Design the lower half of a survey drone's outer skin, 100 a year. Datum: the body's vertical axis and the arms' plane; x across, y aft.
- The upper half meets it in that plane, on a 364 mm circle with four diagonal sleeves, 61 mm across at the root and 47 at the end, 325 out. A 44 mm carbon tube in each carries the arm, so the skin takes no rotor load. Glue fills the 0.2 mm seam, and 12 mm glass tape in epoxy backs it inside.
- A socket in each carbon tube's end has a flange that starts 326 out, and four M2.5 screws 309 out, whose 4.7 mm heads stand on the tube above, below and at each side.
- Two 16 mm leg tubes cross underneath at y = ±62, axes 45 down. Each end presses up with 270 N against 4 mm pads under the frame's floor, which lies 32.15 down.
- M4 studs pass at (±84, ±42), each inside a 7 mm round spacer.
- An M12 breather sits at (−14, 92), an M16 connector at (14, 92).
- 8 mm bars run fore and aft at x = ±134, axes 56.7 down, and spring up about 4.5.
- Aerials are stuck inside. Rain and sun.

The skin has to keep weather out and let radio through, but carries little, so I vacuum-form it in ASA, 0.85 mm thick. ASA stands sunlight, and one forming tool suits 100 a year. The half is widest at the seam and narrows downward, so it draws off the tool.

Two channels take the leg tubes. Their roofs lie 37 mm down, where the tubes' tops are. The skin is then just nipped between tube and pad, and the landing load goes straight through it into the frame. The channels are 17 mm wide at the tubes' axes, with 6° of draft and rounded mouths.

The belly is flat at 51 mm down, out to a radius of 110. From there it rises to 46.5 at radius 135, which leaves 6 mm over the bars for their spring. A router trims the edge and opens the sleeves' ends. The stud holes are 10 mm, for sealing grommets.

CAD program (CadQuery, mm):

```python
"""Body shell."""

import math
import cadquery as cq

ARM_ANGLES = (-135, -45, 45, 135)  # two red arms in front, two white ones behind
GLUE_LINE = 0.2  # in the seam between the halves; each edge stands back by half of it
WALL = 0.85
BELLY, LEDGE = -51, 49.5
SIDE = [(160.5, LEDGE), (173, 29.5), (180, 13), (182, 0), (176, -18), (159, -35), (135, -46.5), (110, BELLY)]  # radius, height
SIDE_HEADINGS = (-52, -62, -75, -90, -123, -146, -162, -180)
STUB_D, STUB_END, STUB_BLEND = 47, 326, 14
STUB = [(140, 30.5), (200, 30.5), (232, 29.5), (262, 26.3), (290, STUB_D / 2)]  # along the arm, radius
STUB_HEADINGS = (0, 0, -4, -7, 0)
STUB_CAP = 8  # the stubs are formed shut, this far beyond STUB_END, and cut open STUB_GAP short of it
STUB_GAP, STUB_SCREW_HOLE = 1, 6.5  # between the skin and the socket's flange, and round the heads of its screws; sealant fills both
VENT_AT = (-14, 92)
PAYLOAD_SOCKET_AT = (14, 92)
PAYLOAD_SOCKET_HOLE = 16.2
PANEL_HOLE = 12.2
LEG_D = 16
LEG_Y = 62
LEG_Z = -45
CHANNEL_W, CHANNEL_DRAFT, CHANNEL_R, CHANNEL_EDGE = 17, 6, 5, 4
CHANNEL_TOP = LEG_Z + LEG_D / 2
STUD_X = 84
STUD_Y = 42
STUD_HOLE = 10
STUDS = [(sx * STUD_X, sy * STUD_Y) for sx in (1, -1) for sy in (1, -1)]
SOCKET_BAND = (-14, -20)
STUB_SCREW = sum(SOCKET_BAND) / 2


def heading(degrees):
    return math.cos(math.radians(degrees)), math.sin(math.radians(degrees))


def inset(points, headings, wall):
    """The points of a skin's outline, moved inward by wall, and the outline's directions there."""
    ways = [heading(a) for a in headings]
    return [(x + wall * wy, y - wall * wx) for (x, y), (wx, wy) in zip(points, ways)], ways


def stub(wall):
    points, ways = inset(STUB, STUB_HEADINGS, wall)
    end = STUB_END + STUB_CAP - wall
    return (
        cq.Workplane("XY")
        .spline(points, tangents=ways)
        .lineTo(end, points[-1][1])
        .lineTo(end, 0)
        .lineTo(points[0][0], 0)
        .close()
        .revolve(360, (0, 0, 0), (1, 0, 0))
    )


def channel(wall):
    """The groove across the belly that takes a leg hoop, grown by wall."""
    depth, slope = 24, math.tan(math.radians(CHANNEL_DRAFT))
    half = CHANNEL_W / 2 + wall - slope * (LEG_D / 2 + wall)
    return (
        cq.Workplane("YZ", origin=(0, 0, CHANNEL_TOP + wall))
        .polyline([(-half - slope * depth, -depth), (half + slope * depth, -depth), (half, 0), (-half, 0)])
        .close()
        .extrude(SIDE[3][0], both=True)
        .edges("|X and >Z")
        .fillet(CHANNEL_R + wall)
    )


def drum(wall):
    """The body without its stubs and channels, closed flat at the ledge: its skin, or what lies wall under it."""
    points, ways = inset(SIDE, SIDE_HEADINGS, wall)
    points[0] = (SIDE[0][0] - wall / math.tan(math.radians(90 + SIDE_HEADINGS[0] / 2)), LEDGE - wall)
    return (
        cq.Workplane("XZ")
        .spline(points, tangents=ways)
        .lineTo(0, BELLY + wall)
        .lineTo(0, LEDGE - wall)
        .close()
        .revolve(360, (0, 0, 0), (0, 1, 0))
    )


def hull(wall):
    """The shut body as it is formed: its skin, or with wall the room inside."""

    def at_stub_root(edge):
        c = edge.Center()
        return math.hypot(c.x, c.y) < 185 and min(abs(c.x), abs(c.y)) > 90

    def at_channel_mouth(edge):
        c = edge.Center()
        if abs(abs(c.y) - LEG_Y) >= CHANNEL_W or c.z > CHANNEL_TOP + 2 * wall + 1:
            return False
        return c.z < LEG_Z or abs(c.x) > 1  # along the belly, or up the side at the channel's ends

    solid = drum(wall)
    for angle in ARM_ANGLES:
        solid = solid.union(stub(wall).rotate((0, 0, 0), (0, 0, 1), angle))
    solid = solid.edges().filter(at_stub_root).fillet(STUB_BLEND + wall)
    for y in (LEG_Y, -LEG_Y):
        solid = solid.cut(channel(wall).translate((0, y, 0)))
    return solid.edges().filter(at_channel_mouth).fillet(CHANNEL_EDGE - wall)


def lower_half(wall):
    """The hull's lower half, cut off at its edge of the glue line."""
    above = cq.Workplane("XY", origin=(0, 0, -GLUE_LINE / 2)).box(800, 800, 200, centered=(True, True, False))
    return hull(wall).cut(above)


skin, room = lower_half(0), lower_half(WALL)
seam = skin.faces(">Z").val().cut(room.faces(">Z").val())  # skin and room meet at the seam
faces = [*skin.faces("not >Z").vals(), *room.faces("not >Z").vals(), *seam.Faces()]
shell = cq.Workplane(obj=cq.Solid.makeSolid(cq.Shell.makeShell(faces)))

# open the stubs and drill them for the socket's screws: one on each side, one below
stub_mouth = cq.Workplane("XY", origin=(STUB_END - STUB_GAP, 0, 0)).box(
    2 * STUB_CAP, 2 * STUB_D, 2 * STUB_D, centered=(False, True, True)
)
screw_at = (STUB_END + STUB_SCREW, 0, 0)
side_screws = cq.Workplane("XZ", origin=screw_at).circle(STUB_SCREW_HOLE / 2).extrude(STUB_D, both=True)
low_screw = cq.Workplane("XY", origin=screw_at).circle(STUB_SCREW_HOLE / 2).extrude(-STUB_D)
for angle in ARM_ANGLES:
    for tool in (stub_mouth, side_screws, low_screw):
        shell = shell.cut(tool.rotate((0, 0, 0), (0, 0, 1), angle))

# holes in the belly
for places, d in ((STUDS, STUD_HOLE), ([VENT_AT], PANEL_HOLE), ([PAYLOAD_SOCKET_AT], PAYLOAD_SOCKET_HOLE)):
    shell = shell.cut(
        cq.Workplane("XY", origin=(0, 0, BELLY)).pushPoints(places).circle(d / 2).extrude(3 * WALL, both=True)
    )

result = shell
```
